Six of these tie the two main beams of a robot track together, one at each pair of feet; that makes 600 a year. The beams' facing sides are 500 mm apart. Each beam is 200 mm high with 16 mm corner radii.

Two posts for the walk-on deck, 50 mm square, stand on the member, 220 mm either side of its middle. Their feet are 125 mm above the beams' undersides. Each may pass down 1.4 kN, from a person at the deck's edge.

Two loads work on the frame. A rail carries up to 30 kN, 20 mm outboard of its beam's centre line. The beam stands on foot bolts 117 mm outboard of that line, so the load tries to roll it inward. The drive pushes along one beam only, with 9.6 kN at peak, and tries to rack the frame out of square. The finished frame is stress-relieved in a furnace.

Stiffness matters here, not strength. The rail's load acts 97 mm inboard of the foot bolts and rolls a beam with 30 kN × 97 mm = 2.9 kN m, which is only about 29 MPa in a 200 × 100 × 5 hollow section, even if one member takes it all.

The section lies flat, 200 mm along the track. That way it is three times as stiff against racking as it is vertically, and the posts get a wide seat. With its top at 125 mm, its underside is 25 mm above the beams' undersides. That is past their 16 mm corner radius, so each end meets a flat wall and can be welded all round.

It is S355 tube, sawn square to 500 mm, about 11 kg. Welding seals both ends, so a 6 mm hole vents it in the furnace. It is in the middle of the underside, where no water can collect in it.

CAD program (CadQuery, mm):

```python
"""Cross member. The origin is in its middle, 75 above the beams' undersides; x runs from beam to beam, z up."""

import cadquery as cq

BEAM_W = 150
BEAM_X = 325
CROSS_W = 200
CROSS_H = 100
CROSS_WALL = 5
CROSS_R = 10
CROSS_L = 2 * BEAM_X - BEAM_W
VENT_D = 6


def rounded_bar(w, h, r):
    return cq.Workplane("XY").box(CROSS_L, w, h).edges("|X").fillet(r)


member = rounded_bar(CROSS_W, CROSS_H, CROSS_R).cut(
    rounded_bar(CROSS_W - 2 * CROSS_WALL, CROSS_H - 2 * CROSS_WALL, CROSS_R - CROSS_WALL)
)

vent = cq.Workplane("XY", origin=(0, 0, -CROSS_H / 2)).circle(VENT_D / 2).extrude(CROSS_WALL + 1)

result = member.cut(vent)
```
